- Supports the free end of a pool robot's brush; no power passes here. 20,000 a year.
- The shaft is a hexagon of 8 mm across flats, tapped M4 in its end for a screw and a 12 mm washer.
- Measured along the shaft from its end, inward, in mm:
  - 7 to 19: a plain bush in the side frame, bore 14, with a flange 22 across at its outer end. The brush needs 1 of end play here, beyond the flange.
  - 39.5: the end of the brush's core, which is loose on the shaft and must not slide outward.
- A toothed wheel turns round this end. Stay within 34 across.
- Speed 67 rpm, in water with sand. The side load is a few newtons from the brush on the floor.

A hexagon cannot run in a round bush, so the shaft needs a sleeve. I mould it in acetal, which slides well on plastic under water, and a few newtons hardly load it.

The sleeve is 13.84 mm across at the collar and narrows inward by its draft. Within the 14 mm bush it goes from 13.82 to 13.56 mm, which leaves 0.18 to 0.44 mm of play. It reaches 39 mm in from the shaft's end, and so stops the core after 0.5 mm.

A collar 22 mm across and 2.5 mm thick faces the bush's flange over its whole width. It stands 1 mm off, which is the end play, and lies well inside the 34 mm allowed.

The hexagon socket is only 7 mm long, enough to turn the hub with the shaft. Deeper in, the bore is round, 9.6 mm at its start, and clears the hexagon's corners. The outer end is flush with the shaft, so the washer bears on it and keeps the hub on.

CAD program (build123d, mm):

```python
"""Brush hub. z = 0 is the collar's face toward the bush, 6 mm in from the shaft's end; z points outward, to that end."""

import math
from build123d import *

CUT = Mode.SUBTRACT
UP = (0, 0, 1)
DOWN = (0, 0, -1)
FROM_FRONT = Plane.XZ
WALL = 2.5
FINE = 0.6
LEAN = math.tan(math.radians(FINE))
GAP = 0.5
BOSS = 7
BRUSH_GEAR_X = 185.5
CORE_L = 304
HEX = 8
JOURNAL = 14
BRUSH_END = 191.5


def tan(degrees):
    return math.tan(math.radians(degrees))


def turned(profile, at=(0, 0, 0), way=UP, radii=None):
    """A body of revolution from (radius, height) corners, which may be rounded, standing at a point along a direction."""
    section = FROM_FRONT * outline(profile, r=radii) if radii else Face(Wire.make_polygon([(r, 0, h) for r, h in profile]))
    return Solid.revolve(section, 360, Axis.Z).moved(Plane(origin=at, z_dir=way).location)


def rod(at, way, length, d, d_end=None):
    return turned([(0, 0), (d / 2, 0), ((d_end or d) / 2, length), (0, length)], at, way)


def post(tip, way, length, d=BOSS):
    """A drafted boss or core pin, from its tip toward its root."""
    return rod(tip, way, length, d, d + 2 * LEAN * length)


def outline(corners, grow=0, r=0):
    """A flat face through corners, grown outward, with corners of one radius or each its own."""
    area = sum(a[0] * b[1] - b[0] * a[1] for a, b in zip(corners, [*corners[1:], corners[0]]))
    moved, radii, edges = [], [], []
    for k, here in enumerate(corners):
        a, b = (Vector(here) - Vector(corners[k - 1])).normalized(), (Vector(corners[(k + 1) % len(corners)]) - Vector(here)).normalized()
        out = (a + b).cross(Vector(0, 0, math.copysign(1, area))) / (1 + a.dot(b))
        radius = r[k] if isinstance(r, (list, tuple)) else r
        radius = max(radius + math.copysign(1, a.cross(b).Z * area) * grow, 0.3) if radius else 0
        corner, half = Vector(here) + out * grow, math.radians(a.get_angle(b)) / 2
        reach = radius * math.tan(half)
        moved.append((corner - a * reach, corner + (b - a).normalized() * radius * (1 / math.cos(half) - 1), corner + b * reach))
        radii.append(radius)
    for k, (arc, radius) in enumerate(zip(moved, radii)):
        edges += [Edge.make_three_point_arc(*arc)] if radius else []
        edges.append(Edge.make_line(arc[2], moved[(k + 1) % len(moved)][0]))
    return Face(Wire(edges))


def prism(corners, start, end, r=0, grow=0, draft=0, on=Plane.XY, true_at=None):
    """An outline carried from start to end along a plane's normal. It narrows toward the end by the draft, and has its given size at the start or at true_at."""
    grow += 0 if true_at is None else abs(true_at - start) * tan(draft)
    first = on.offset(start) * outline(corners, grow, r)
    if not draft:
        return Solid.extrude(first, on.z_dir * (end - start))
    last = on.offset(end) * outline(corners, grow - abs(end - start) * tan(draft), r)
    return Solid.make_loft([first.outer_wire(), last.outer_wire()], ruled=True)


BRUSH_FACE, JOURNAL_L = BRUSH_END - BRUSH_GEAR_X, BRUSH_GEAR_X - CORE_L / 2 - GAP


def brush_journal():
    """The sleeve on the brush's hexagon shaft that runs in the frame's bush and keeps the core in its place."""
    r = JOURNAL / 2 - 0.08
    return turned([(0, -JOURNAL_L), (r - 0.6, -JOURNAL_L), (r - JOURNAL_L * LEAN, 0.5 - JOURNAL_L), (r, 0), (0, 0)])


def brush_socket():
    r = HEX / math.sqrt(3)
    corners = [(r * math.cos(k * math.pi / 3), r * math.sin(k * math.pi / 3)) for k in range(6)]
    return [prism(corners, BRUSH_FACE, -1, grow=-0.03, draft=-FINE), post((0, 0, -1), DOWN, JOURNAL_L - 1, 9.6)]


BRUSH_COLLAR = 22

with BuildPart() as hub:  # the undriven end
    add([brush_journal(), rod((0, 0, 0), UP, WALL, BRUSH_COLLAR), post((0, 0, BRUSH_FACE), DOWN, BRUSH_FACE - WALL, JOURNAL)])
    add(brush_socket(), mode=CUT)

result = hub.part
```
